Two 3 mm ABS shells form a lobby robot's torso and meet edge to edge down its left side. Something inside must bridge that seam: fixed for good in the front shell, while the rear shell slides on from behind and is screwed from outside, often by feel. Measure along the seam from the lowest screw; the others follow at 145, 290, 435 and 580 mm, all 11 mm behind the seam. They are M4 by 8. The shells' inner faces curve gently, from about 252 mm off the robot's middle low down to 238 mm high up. A floor begins about 45 mm below the first screw, and a shoulder opening 620 mm above it. The joint holds against a hand's 30 N. Make 500 a year.

The strip has to follow a curved wall closely, so it is formed from ABS sheet like the shells, trimmed and drilled in a jig. ABS also bonds well to ABS.

It is 628 mm long and laps 15 mm into the front shell, where it is glued, with 0.2 mm for the adhesive. That gives over 9,000 mm² of bond, so 30 N hardly loads it. Behind the seam it reaches 26 mm back, past the screw line.

The last 8 mm turn inward by 25°. The rear shell's edge can then miss by a few millimetres and still ride up onto the strip.

Five 5 mm holes take brass M4 inserts. An 8 mm screw has about 4.8 mm left after shell and gap, so the inserts are 4 mm long and the strip 4.7 mm thick, which buries them.

The model, in CadQuery:

```python
"""Left seam strip.

x runs from the robot's middle to its left, y (s) up along the seam, z (n) forward from the seam.
The lowest screw, from which the brief measures, is at s = -370.
"""

import math
import cadquery as cq


def sin(degrees):
    return math.sin(math.radians(degrees))


def cos(degrees):
    return math.cos(math.radians(degrees))


def tan(degrees):
    return math.tan(math.radians(degrees))


SIDES = (1, -1)
WALL = 3  # formed shells
BASE_W = 526
LEAN = 9.5
TORSO = cq.Plane((0, -81, 885), (1, 0, 0), (0, -cos(LEAN), sin(LEAN)))
FACE_N, TORSO_TOP, FACE_TOP, SHOULDER_R, FACE_R = 98, 420, 326, 58, 20
BACK_Y, BACK_TOP, BACK_FLAT = 83, 345, 125
TORSO_ROWS = [(-540, 256, 130, 2.0, 3.0), (-450, 256, 140, 2.0, 3.0), (-360, 255, 182, 1.6, 2.9), (-270, 252, 194, 1.4, 2.5), (-160, 247, 194, 1.4, 2.0),
              (-40, 243, 194, 1.4, 1.7), (80, 242, 194, 1.4, 1.7), (190, 241, 194, 1.4, 1.9), (290, 240, 194, 1.4, 2.1)]
TORSO_DRAFT = 0.08
BOND_HOLE = (5, 12)
STRIP_S, STRIP_N, STRIP_T, STRIP_GLUE = (-388, 240), (-26, 15), 4.7, 0.2  # the strips that lap the seam from inside, on lands that are routed to the wall's size
STRIP_KNEE, STRIP_LEAD = -18, 25  # behind this n their edge turns in by this angle, and leads the rear shell on
STRIP_SCREWS_S, STRIP_SCREW_N = range(-370, 211, 145), -11


def on_skin(body, s, n):
    """Where a line to the left comes out of a shell's body, z square out of its skin."""
    line = cq.Edge.makeLine(cq.Vector(0, s, n), cq.Vector(BASE_W, s, n)).intersect(body)
    hit = max(line.Vertices(), key=lambda vertex: vertex.X)
    skin = min(body.Faces(), key=lambda face: face.distance(hit))
    return cq.Plane(hit.Center(), None, skin.normalAt(hit.Center()))


def bulge(depth, fullness):
    """How much of a flank's width is left at this share of the shell's depth."""
    return (1 - TORSO_DRAFT) * (1 - depth ** fullness) ** (1 / fullness) + TORSO_DRAFT * (1 - depth)


def torso_section(turn, front, wall):
    """One outline of a torso shell, from the seam (turn 0) to the flat front or back (turn 90); under 0 it runs past the seam."""
    share, inset = sin(turn), wall * cos(turn * 0.95)
    flank = (lambda fullness: bulge(share, fullness)) if turn >= 0 else (lambda fullness: 1 - share * 2 * TORSO_DRAFT)
    flat_top = FACE_TOP if front else BACK_TOP
    top = flat_top + (TORSO_TOP - flat_top) * flank(1.7 if front else 2) - inset
    r = FACE_R + (SHOULDER_R - FACE_R) * flank(2) - inset
    rows = [((flat + (half - flat) * flank(full) if front else BACK_FLAT + (half - BACK_FLAT) * flank(full_back)) - inset, s) for s, half, flat, full, full_back in TORSO_ROWS]
    rows[0] = (rows[0][0], rows[0][1] + wall + 12 * share)  # the lower end has draft too

    def point(x, s):
        deep = FACE_N - wall if front else (TORSO.origin.y + s * sin(LEAN) + wall - BACK_Y) / cos(LEAN)
        return cq.Vector(x, s, share * deep)

    x, sag = rows[-1][0], r * (1 - cos(45))
    edges = [cq.Edge.makeLine(point(x - r, top), point(r - x, top)), cq.Edge.makeLine(point(*rows[0]), point(-rows[0][0], rows[0][1]))]
    for side in SIDES:
        edges.append(cq.Edge.makeSpline([*(point(side * a, s) for a, s in rows[:-1]), point(side * x, top - r)], parameters=list(range(len(rows)))))
        edges.append(cq.Edge.makeThreePointArc(point(side * x, top - r), point(side * (x - sag), top - sag), point(side * (x - r), top)))
    return cq.Wire.assembleEdges(edges)


def torso_body(front, wall=0):
    """A half of the torso as a solid, in x, s, n."""
    return cq.Solid.makeLoft([torso_section(turn, front, wall) for turn in (-10, 0, 11, 22, 34, 46, 58, 69, 80, 90)])


def strip_lead(body):
    """What is taken from the room along a seam strip's rear edge, so that this turns inward."""
    def section(s):
        x = on_skin(body, s, STRIP_KNEE).origin.x
        corners = [(x + 5 * tan(STRIP_LEAD), STRIP_KNEE + 5), (x - 15 * tan(STRIP_LEAD), STRIP_KNEE - 15), (x + 20, STRIP_KNEE - 15), (x + 20, STRIP_KNEE + 5)]
        return cq.Wire.makePolygon([cq.Vector(a, s, n) for a, n in corners], close=True)

    low, high = STRIP_S[0] - 6, STRIP_S[1] + 6
    return cq.Workplane(obj=cq.Solid.makeLoft([section(low + k * (high - low) / 10) for k in range(11)]))


rear_skin = torso_body(False)
rear_inside = torso_body(False, WALL)
front_inside = torso_body(True, WALL)
lead = strip_lead(rear_inside)


def seam_room(inset, past=0):
    """The room inside both shells along a seam strip and so far past its edges, drawn in from their walls."""
    def band(body, low, high):
        return (
            cq.Workplane("XY")
            .box(120, STRIP_S[1] - STRIP_S[0] + 2 * past, high - low, centered=False)
            .translate((BASE_W / 2 - 60, STRIP_S[0] - past, low))
            .intersect(cq.Workplane(obj=body))
        )

    return (
        band(rear_inside, STRIP_N[0] - past, 0)
        .union(band(front_inside, 0, STRIP_N[1] + past))
        .translate((-inset, 0, 0))
        .cut(lead.translate((-inset / cos(STRIP_LEAD), 0, 0)))
    )


strip = seam_room(STRIP_GLUE).cut(seam_room(STRIP_GLUE + STRIP_T, 4))
for s in STRIP_SCREWS_S:
    screw = on_skin(rear_skin, s, STRIP_SCREW_N)
    strip = strip.cut(cq.Workplane(screw).circle(BOND_HOLE[0] / 2).extrude(BOND_HOLE[1], both=True))

result = strip
```
